Thirty of these bodies stand in a ring on an analyzer's carousel, 12° apart, and each must hold at least 12 ml of reagent. The foot stands in a wedge-shaped pocket 2.5 mm deep, from 39.2 to 85.8 mm off the carousel's axis, 4.8 mm wide at the inner end and 14.6 mm at the outer; from 22.5 to 26.5 mm above the foot the body passes an opening from 38.75 to 86.25 mm, 5.6 and 15.6 mm wide. A separate top with the neck closes it 41.5 mm above the foot and reaches 1.5 mm inside; users lift bottles out by hand, the reagents are watery and may be mildly alkaline, and 6,000 are needed a year.

Twelve millilitres in so narrow a wedge needs nearly all of the plan, so the body follows the pocket's shape and its walls stay thin. Blow moulding suits it badly, since one end is only about 5 mm wide. I injection-mould it open at the top, in polypropylene, which resists the reagents and can be welded to a top of the same material. 6,000 a year pay for a small mould.

The wall is 0.8 mm throughout, and the inside holds a little under 15 ml to the seam. Inside and outside both taper by 0.6°, so that the body leaves the core. The taper also makes the foot 0.4 mm smaller on each side than the mouth: it drops easily through the upper opening and stands with about 0.2 mm of play in its pocket. The foot's outer edge has a 1.2 mm radius, which leads it in.

The model, in CadQuery:

```python
"""Reagent bottle. Holds 15 ml. Too narrow to blow with its neck at one end: it is moulded open, and its top is welded on.
Drawn with the foot on z = 0 and the neck's axis as origin: the carousel's axis lies at x = -76."""

import math
import cadquery as cq

BOTTLES, BOTTLE_IN, BOTTLE_OUT, BOTTLE_GAP, BOTTLE_H = 30, 39, 86, 3, 42.5
NECK_R = 76
BOTTLE_WALL = 0.8
BOTTLE_SEAM = BOTTLE_H - 1
BOTTLE_DRAFT = 0.6


def wedge(grow=0):
    """Plan of a reagent bottle, about the carousel's axis."""
    half = lambda r: r * math.tan(math.pi / BOTTLES) - BOTTLE_GAP / 2 + grow
    near, far = BOTTLE_IN - grow, BOTTLE_OUT + grow
    corners = [(near, -half(near)), (far, -half(far)), (far, half(far)), (near, half(near))]
    return cq.Sketch().polygon(corners + corners[:1]).vertices().fillet(2 + grow).reset()


def bottle_form(wall=0):
    """A bottle as a solid up to its seam, less a wall."""
    seam = cq.Plane(origin=(-NECK_R, 0, BOTTLE_SEAM), xDir=(1, 0, 0), normal=(0, 0, -1))
    return (
        cq.Workplane(seam)
        .placeSketch(wedge(-wall))
        .extrude(BOTTLE_SEAM - wall, taper=BOTTLE_DRAFT)
        .faces("<Z")
        .edges()
        .fillet(1.2 - wall)
    )


result = bottle_form().cut(bottle_form(BOTTLE_WALL))
```
